A slicer's belt motor hangs from two cast ribs by this part, which must also let the fitter tighten the belt and set it square. Taking the knife hub's axis as datum, the motor's axis is 82 mm below it, with 4 mm of adjustment each way. The ribs' flat faces have M6 threads 114 mm below the datum and 54 mm to each side, and the ribs end 123 mm below it. The motor has a 60 mm spigot and four M5 threads on a 75 mm circle; it weighs 5.2 kg, with its centre about 59 mm behind its face, and its axis slopes at 35°. The belt runs 18 mm in front of the rib faces and pulls the shaft upward with about 300 N. The space is closed but damp. Quantity: 1,500 a year.

A flat plate between motor and ribs does the job, so I cut it from 4 mm stainless 304 by laser and bend it once.

It has a 60.4 mm hole for the spigot, four 5.5 mm holes for the motor and two slots that give the 4 mm each way. Below the ribs, two lugs 16 mm wide are bent forward, each tapped M5. Jack screws in them push on the ribs' ends and draw the motor down. They also hold the belt's pull while the M6 screws are tightened. They can't square the pulley: turned separately, they only turn the plate on the ribs' faces, about a line parallel to the shaft. The fitter squares it with slotted shims between plate and ribs, clamped by the M6 screws; 0.1 mm on one rib swings the shaft by 0.05°.

Belt and motor bend the plate the same way: 300 N x 20 mm + 51 N x cos 35° x 59 mm = 8.5 N m. Across the lower motor screws about 70 mm of width is left, or 187 mm³, so the stress is about 45 MPa. The tapped lugs hold five turns of M5 thread.

CAD program (CadQuery, mm):

```python
"""Motor mount.

x runs down from the knife hub's axis, y to the side, and z forward from the motor's face.
In the names, U is to the side of that axis, V up from it, and N forward along it from the knife's edge.
"""

from math import cos, radians, sin
import cadquery as cq

MOTOR_V = -82
MOTOR_PCD = 75
MOTOR_SPIGOT = 60
MOUNT_U = 54
MOUNT_V = -114
MOUNT_N = -88
MOUNT_T = 4
TENSION = 8
MOUNT_SCREWS = [(-MOUNT_U, MOUNT_V), (MOUNT_U, MOUNT_V)]  # a long key reaches them from below
JACK_V = -137
JACK_N = -76

MOTOR_FACE = MOUNT_N - MOUNT_T
BEND_X = -JACK_V - 2 * MOUNT_T  # x runs down, V up
BEND_ZONE = radians(90) * 1.38 * MOUNT_T  # length of flat sheet taken up by the bend
LUG_TOP = 2 * MOUNT_T + 17.5 - BEND_ZONE / 2

inner, outer = MOUNT_U - 8, MOUNT_U + 8
half = [(8 - MOUNT_V, inner), (BEND_X, inner), (BEND_X, outer), (-MOUNT_V - 16, outer), (-MOTOR_V - 35, 36)]

# the flat plate, up to the bend
plate = (
    cq.Workplane("XY")
    .polyline(half + [(x, -y) for x, y in half[::-1]])
    .close()
    .extrude(MOUNT_T)
    .edges("|Z and (not >X)")
    .fillet(5)
)

# the jack screws' lugs, bent up with an inner radius of one thickness
r_in, r_out = MOUNT_T, 2 * MOUNT_T
s, c = sin(radians(45)), 1 - cos(radians(45))
lug = (
    cq.Workplane("XZ")
    .moveTo(BEND_X, 0)
    .threePointArc((BEND_X + r_out * s, r_out * c), (BEND_X + r_out, r_out))
    .lineTo(BEND_X + r_out, LUG_TOP)
    .lineTo(BEND_X + r_in, LUG_TOP)
    .lineTo(BEND_X + r_in, r_out)
    .threePointArc((BEND_X + r_in * s, MOUNT_T + r_in * c), (BEND_X, MOUNT_T))
    .close()
    .extrude((outer - inner) / 2, both=True)
    .edges("|X and >Z")
    .fillet(5)
)

mount = plate
for u, _ in MOUNT_SCREWS:
    mount = mount.union(lug.translate((0, u, 0)))

motor_holes = (
    cq.Workplane("XY", origin=(-MOTOR_V, 0, 0))
    .circle(MOTOR_SPIGOT / 2 + 0.2)
    .extrude(MOUNT_T)
    .polarArray(MOTOR_PCD / 2, 45, 360, 4)
    .circle(2.75)
    .extrude(MOUNT_T)
)
slots = (
    cq.Workplane("XY")
    .pushPoints([(-v, u) for u, v in MOUNT_SCREWS])
    .slot2D(TENSION + 6.6, 6.6)  # to tighten the belt
    .extrude(MOUNT_T)
)
jack_holes = (
    cq.Workplane("YZ", origin=(-JACK_V, 0, 0))
    .pushPoints([(u, JACK_N - MOTOR_FACE) for u, _ in MOUNT_SCREWS])
    .circle(5 / 2)  # M5
    .extrude(-(MOUNT_T + 2))
)

result = mount.cut(motor_holes).cut(slots).cut(jack_holes)
```
